The body shell hovers 2 mm above a light guide round the robot's waist, and a soft hollow seal on the guide has to close the gap. The shell needs something inside to press on that seal. This is the right-hand length.

Work from the guide's top plane. The shell's outline on it passes 242 mm out at 189 behind the axle, 236 at 316, 199 at 427 and 158 at 468. Your length runs from 142 behind the axle to 160 out, where the next one begins.

The shell is 3 mm thick and leans inward: 23 mm above the guide its outer face lies about 6 mm inside the outline at 189 behind the axle, and about 14.5 at 468. The seal lies 9 to 21 mm inside the outline and is 10 high when free. The shell's height scatters by 2 mm either way, and the seal must always touch. Allow 0.5 N per millimetre of length. Keep within 30 mm of the outline and 30 of height. It is damp there. 100 a year.

The scatter sets the height. With its underside 7.3 mm above the guide the ledge squeezes the seal by 2.7, and by 0.7 when the shell sits 2 mm high. It reaches 24 mm inside the outline, 3 beyond the seal, so the seal can't slip off its edge.

The section is an L. A foot 3 mm thick presses the seal, and a 2 mm wall rises 13 mm up the shell to give the glue its area. At the foot the shell has come in by about 3 mm or more, so the seal's middle pushes at most 7 mm inside that wall, which bends the foot to some 2.3 MPa.

Since the outline bends and the shell leans, no straight profile fits. I sinter it in PA12 and dye it. The wall's top inner edge is chamfered, and a gap of 0.3 mm to the next length takes sealant.

The model, in build123d:

```python
"""Waist ledge right."""

import math
from functools import cache
from build123d import *

WALL = 3
TAPE = 0.15
SEAM = 0.3
EDGE_LAND = 1  # a sintered rim ends this thick and not in a knife edge
WAIST_Z = 215
WAIST_RISE = 5
SHOULDER_Z, SHOULDER_RISE, DECK_Z = 353, 24.5, 359
WAIST = [(0, -218), (71, -215), (158, -198), (218, -156), (233, -58), (238, 60), (243, 189), (241, 318), (211, 435), (109, 505), (0, 520)]
SHOULDER = [(0, -201), (66, -199), (141, -187), (194, -146), (216, -56), (218, 54), (215, 155), (208, 252), (182, 343), (98, 411), (0, 428)]
DECK = [(0, -188), (62, -186), (134, -175), (183, -139), (205, -55), (207, 54), (204, 154), (197, 250), (173, 336), (94, 400), (0, 417)]
TUCK_SHARE = [0, 0, 0, 0, 0, 0, 0.4, 1, 1, 1, 1]  # how much each station takes of the tail's hollow flare
TUCK = [(0, 0), (0.08, 0.15), (0.16, 0.38), (0.27, 0.58), (0.4, 0.7), (0.52, 0.77), (0.64, 0.83), (0.76, 0.885), (0.88, 0.94), (1, 1)]  # share of height, share of lean
FENDER_X = 315
REAR_LIGHT_Y = 142
REAR_LIGHT = (4, -21)
WAIST_SEAL_SET = 7.3
LEDGE_H = 16
LEDGE_JOINT_X = 160
THIN_T = 2
WAIST_PLANE = Plane((0, 0, WAIST_Z)).rotated((WAIST_RISE, 0, 0))
DECK_PLANE = Plane((0, 0, DECK_Z)).rotated((SHOULDER_RISE, 0, 0))


def height(plane, y):
    return plane.origin.Z - (y - plane.origin.Y) * plane.z_dir.Y / plane.z_dir.Z


def block(x0, x1, y0, y1, z0, z1, mode=Mode.ADD):
    with Locations((x0, y0, z0)):
        Box(x1 - x0, y1 - y0, z1 - z0, align=Align.MIN, mode=mode)


def ring(half, level=None):
    """Points of the fair closed curve that a half control polygon steers, from the tail round; level gives z from x and y."""
    poles = [Vector(*p) for p in half[::-1]] + [Vector(-p[0], *p[1:]) for p in half[1:-1]]
    points = []
    for k in range(len(poles)):
        a, b, c, d = (poles[(k + i) % len(poles)] for i in (-1, 0, 1, 2))
        points += [(a + b * 4 + c) / 6, (a + b * 23 + c * 23 + d) / 48]
    return [Vector(p.X, p.Y, level(p.X, p.Y)) for p in points] if level else points


def on_plane(plane, lift=0):
    return lambda x, y: height(plane, y) + lift


def quarters(points):
    """The closed spline through a ring's points, as four edges: left, front, right, rear."""
    count = len(points)
    slope = lambda j: sum(((points[(j + k) % count] - points[j - k]) * -3 * (math.sqrt(3) - 2) ** k for k in range(1, 12)), Vector())
    cuts = [count // 8, 3 * count // 8, 5 * count // 8, 7 * count // 8, 9 * count // 8]
    return [Edge.make_spline([points[j % count] for j in range(a, b + 1)], [slope(a), slope(b % count)], parameters=list(range(a, b + 1)), scale=False) for a, b in zip(cuts, cuts[1:])]


def hull(bands, out, bottom, top):
    """A solid through bands of rings: smooth inside a band, creased between two, and grown by out.
    Each end is (normal, moves): an end that doesn't move stays in its plane."""
    def normal(band, k, j):
        along = band[k][(j + 1) % len(band[k])] - band[k][j - 1]
        if k == 0 and len(band) > 3:
            return (band[1][j] * 18 - band[0][j] * 11 - band[2][j] * 9 + band[3][j] * 2).cross(along).normalized()
        return (band[min(k + 1, len(band) - 1)][j] - band[max(k - 1, 0)][j]).cross(along).normalized()

    def grown(b, k, j):
        own = normal(bands[b], k, j)
        if k == 0:
            other, moves = (normal(bands[b - 1], len(bands[b - 1]) - 1, j), True) if b else bottom
        elif k == len(bands[b]) - 1:
            other, moves = (normal(bands[b + 1], 0, j), True) if b + 1 < len(bands) else top
        else:
            other, moves = own, True
        cos = own.dot(other)
        return bands[b][k][j] + ((own + other) / (1 + cos) if moves else (own - other * cos) / (1 - cos * cos)) * out

    count = len(bands[0][0])
    loops = [[quarters([grown(b, k, j) for j in range(count)]) for k in range(len(band))] for b, band in enumerate(bands)]
    walls = [face for band in loops for face in Shell.make_loft([Wire(loop) for loop in band]).faces()]
    solid = Solid(Shell([Face(Wire(loops[0][0])), *walls, Face(Wire(loops[-1][-1]))]))
    return solid if solid.volume > 0 else Solid(solid.wrapped.Complemented())


@cache
def body_hull(out=0, drop=6):
    """The silver body without its fenders; it runs on under the waist by drop."""
    waist, shoulder = ring(WAIST, on_plane(WAIST_PLANE, -drop)), ring(SHOULDER, on_plane(DECK_PLANE, SHOULDER_Z - DECK_Z))
    shares = [p.Y for p in ring([(0, s) for s in TUCK_SHARE])]
    wall = [[Vector(a.X + (b.X - a.X) * (f + (g - f) * s), a.Y + (b.Y - a.Y) * (f + (g - f) * s), a.Z + (b.Z - a.Z) * f)
             for a, b, s in zip(waist, shoulder, shares)] for f, g in TUCK]
    with BuildPart() as p:
        add(hull([wall, [shoulder, ring(DECK, on_plane(DECK_PLANE))]], out, (-WAIST_PLANE.z_dir, False), (DECK_PLANE.z_dir, True)))
        fillet([e for e in p.edges() if e.length > 100 and DECK_PLANE.to_local_coords(e @ 0.5).Z > out - 14], 8 + out)  # shoulder and deck edge
    return p.part


def rear_band(outer, inner):
    """A band beside the waist line, behind the fenders."""
    points = ring(WAIST)
    with BuildSketch() as s:
        for out, mode in ((outer, Mode.ADD), (inner, Mode.SUBTRACT)):
            grown = [p + (points[(k + 1) % len(points)] - points[k - 1]).normalized().rotate(Axis.Z, 90) * out for k, p in enumerate(points)]
            add(Face(Wire([Edge.make_spline(grown, periodic=True, parameters=list(range(len(points) + 1)))])), mode=mode)
        with Locations((0, REAR_LIGHT_Y)):
            Rectangle(600, 600, align=(Align.CENTER, Align.MIN), mode=Mode.INTERSECT)
    return s.sketch


def waist_ledge(x0, x1):
    """Three lengths, bonded inside the shell and butted in sealant. They press the waist seal by 2.7, so it stays tight over a scatter of 2 either way"""
    inside, own = -WALL - TAPE, WAIST_PLANE.location.inverse()
    with BuildPart() as p:
        extrude(Pos(0, 0, WAIST_SEAL_SET) * rear_band(0, REAR_LIGHT[1] - 3), LEDGE_H, dir=(0, 0, 1))
        block(x0, x1, 0, 600, 0, 50, Mode.INTERSECT)
        with BuildPart(mode=Mode.SUBTRACT):
            add(own * body_hull(inside - THIN_T))
            split(bisect_by=Plane.XY.offset(WAIST_SEAL_SET + WALL))
        add(own * body_hull(inside), mode=Mode.INTERSECT)
        top = p.faces().sort_by(Axis.Z)[-1].edges().filter_by(lambda e: e.length > LEDGE_H)
        chamfer(top.sort_by_distance((0, 0, 0))[0], EDGE_LAND)  # the leaning wall's inner edge
    return p.part


def make_waist_ledge_left():
    return waist_ledge(LEDGE_JOINT_X + SEAM, FENDER_X)


piece = make_waist_ledge_left()

with BuildPart() as p:
    add(piece.mirror(Plane.YZ))

result = p.part
```
